Two liquid ports open in the flat top of an upright case, and each is closed by a soft silicone disc, 4 mm across and 2 mm thick. Your part presses both discs down by a fifth of their thickness.

Measure from the middle between the ports, on the case's top. The ports are at x = ±17.5 mm, with mouths of 1.6 mm. The case has M3 threads at x = ±10 mm, 7.5 mm deep; our screws are 12 mm long with 0.5 mm washers. The top is 8 mm deep from front to back, and the ports and threads lie midway. Don't overhang it, as the lid in front must come off alone.

A 0.7 mm tube is pushed by hand through one disc, and needles up to that size through the other. Both must meet the disc in its middle. Each disc pushes back with about 10 N. Make 5 a year.

The squeeze must not depend on how hard someone tightens the screws. The clamp therefore seats on the case, and two pockets 1.6 mm deep set the discs' height. They are 5 mm wide, because a disc pressed from 2 to 1.6 mm spreads to about 4.5 mm.

Above each pocket is a 0.8 mm guide with a mouth countersunk to 1.6 mm, which leads the tube or needle to the centre. Guide and pocket are milled in one set-up, so they share an axis. That alone doesn't centre the disc, which is 4 mm wide and can lie 0.5 mm to any side in its pocket. When the clamp is fitted, put a 0.7 mm needle through each guide and the middle of its disc into the port, and draw it out only once the screws are tight.

The bar is acrylic, 44 × 8 × 5 mm. The 5 mm leaves 6.5 mm of screw in the case, short of the thread's end. The discs lie 7.5 mm outside the screws, so each bends the bar by 10 × 7.5 = 75 N mm. At a 3.4 mm screw hole the section is 4.6 × 5 mm, and the stress is about 4 MPa.

CAD program (CadQuery, mm):

```python
"""Root clamp."""

import cadquery as cq

RUNS = 8
RUN_PITCH = 5
CASE_T = 8
CLAMP_L, CLAMP_H, CLAMP_R, CLAMP_SCREW_X = 44, 5, 2, 10
SEPTUM_T = 2
SEPTUM_SQUEEZE = 0.4
SEPTUM_ROOM = 5
GUIDE_D, GUIDE_MOUTH = 0.8, 1.6
SCREW_HOLE = 3.4
MID_X = (RUNS - 1) * RUN_PITCH / 2
PORTS = [-MID_X, MID_X]  # x of the two ports, from the middle between them
CLAMP_SCREWS = [(side * CLAMP_SCREW_X, 0) for side in (-1, 1)]

septum_rooms = (
    cq.Workplane("XY")
    .pushPoints([(x, 0) for x in PORTS])
    .circle(SEPTUM_ROOM / 2)
    .extrude(SEPTUM_T - SEPTUM_SQUEEZE)
)

clamp = (
    cq.Workplane("XY")
    .box(CLAMP_L, CASE_T, CLAMP_H, centered=(True, True, False))
    .edges("|Z")
    .fillet(CLAMP_R)
    .faces(">Z")
    .workplane(origin=(0, 0, CLAMP_H))
    .pushPoints(CLAMP_SCREWS)
    .hole(SCREW_HOLE)
    .pushPoints([(x, 0) for x in PORTS])
    .cskHole(GUIDE_D, GUIDE_MOUTH, 90)
    .cut(septum_rooms)
)

result = clamp
```
